Four upright insulating walls flank the three poles of a 600 V switch and fuse unit: 2,000 a year. Cover everything from the cable lugs to the live strap joints.

Datum: x from the switch shaft toward the line end, z from the top of three bases.

- Bases, 70 mm wide, at x = -404, -121 and 137. Ribs on each leave a slot 3.6 mm wide. The first base, with its liner, is 27.5 mm thick, with free space below its outer edge.
- Lugs reach out to x = -520. Strap joints are bolted at x = 229 and 269, with nuts below.
- A screen at x = 100 is slotted from above down to z = 0.
- A lid at z = 133 has slots 24.6 x 3.6 mm at x = 204 and 324.
- Moving about the shaft (z = 42): a 25 mm square bar at 64 mm radius, from 28° to 62° above x; and a plate 42 mm wide, its underside at 100.5 mm, 35° either side of upright.
- End wall x = 372, floor z = -103. From x = 121 toward the lugs the floor is raised to z = -61.

The wall should go in without screws, as metal there would shorten the insulation. I rout it from 3 mm GPO-3, a glass polyester laminate that resists tracking and fits the 3.6 mm slots.

At the lug end a hook reaches 14.5 mm under the first base. At the line end two 24 mm tabs stand in the lid's slots. With the ribs, these hold the wall every way.

It runs from x = -546, 26 mm past the lugs, to x = 364. Beyond the last base a skirt drops to z = -93 to part the strap joints and their nuts. The skirt starts 23 mm past that base, so the wall can be lowered in and then slid along to engage the hook.

The top edge dips to z = 108 under the swinging plate, about 4 mm clear, and to z = 48 under the square bar, at least 6 mm clear.

A router leaves round inside corners, so 7 mm holes relieve those at the hook and tabs, where square edges must seat.

The model, in FreeCAD:

```python
"""Barrier. Hooks under the first base; its skirt shuts in the joints of the straps, and its tabs stand in the lid.
Drawn flat: x here is the brief's x plus 226, and y is the brief's z plus 105."""

import math

import FreeCAD as App
import Part
from FreeCAD import Vector

AXIS_X = 226
AXIS_Z = 147
BARRIER_T = 3
DECK_Z = 105
BASE_H = 26
BASE_W = 70
LINER_T = 1.5
LEDGE_Z = DECK_Z - BASE_H - LINER_T
FUSE_L = 340
FUSE_BLADE_L = 57
JAW_X, HINGE_PAD_X = AXIS_X + 137, 105
LOAD_X = HINGE_PAD_X - FUSE_L + FUSE_BLADE_L
SHIELD_Z = 238
SHIELD_XS = (365, 590)
SHIELD_TABS = (430, 550)
TAB_W = 24


def outline(*corners):
    """A plate with a closed outline; a third number rounds that corner."""
    points = [Vector(corner[0], corner[1], 0) for corner in corners]
    path = []
    for i, (x, y, *radius) in enumerate(corners):
        point = points[i]
        if radius:
            r = radius[0]
            back = (points[i - 1] - point).normalize()
            ahead = (points[(i + 1) % len(points)] - point).normalize()
            half = back.getAngle(ahead) / 2
            reach = r / math.tan(half)
            middle = point + (back + ahead).normalize() * (r / math.sin(half) - r)
            path.append((point + back * reach, middle, point + ahead * reach))
        else:
            path.append((point, None, point))

    edges = []
    for i, (start, middle, stop) in enumerate(path):
        edges.append(Part.LineSegment(path[i - 1][2], start).toShape())
        if middle is not None:
            edges.append(Part.Arc(start, middle, stop).toShape())
    return Part.Face(Part.Wire(edges)).extrude(Vector(0, 0, BARRIER_T))


def holes(d, points):
    return [Part.makeCylinder(d / 2, BARRIER_T, Vector(x, y, 0)) for x, y in points]


hook, dip, skirt, end = LOAD_X - BASE_W / 2 - 0.5, AXIS_Z + 66, JAW_X + BASE_W / 2 + 23, SHIELD_XS[1]
barrier = outline(
    (-320, 62, 8), (hook + 15, 62, 4), (hook + 15, LEDGE_Z - 0.3, 2), (hook, LEDGE_Z - 0.3), (hook, DECK_Z),
    (skirt, DECK_Z, 4), (skirt, 12, 8), (end, 12, 8), (end, SHIELD_Z, 8), (AXIS_X + 90, SHIELD_Z, 8), (AXIS_X + 85, AXIS_Z + 6, 15),
    (AXIS_X + 40, AXIS_Z + 6, 15), (AXIS_X - 5, dip, 8), (AXIS_X - 85, dip, 8), (AXIS_X - 105, SHIELD_Z, 8), (-320, SHIELD_Z, 8))
barrier = barrier.cut(holes(7, [(hook + 2, LEDGE_Z + 1.7), (hook + 2, DECK_Z - 2)]))
for x in SHIELD_TABS:
    left, right = x - TAB_W / 2, x + TAB_W / 2
    tab = outline((left, SHIELD_Z), (right, SHIELD_Z), (right, SHIELD_Z + 8, 3), (left, SHIELD_Z + 8, 3))
    barrier = barrier.cut(holes(7, [(left - 3.5, SHIELD_Z), (right + 3.5, SHIELD_Z)]))
    barrier = barrier.fuse(tab).removeSplitter()

result = barrier
Part.show(result)
```
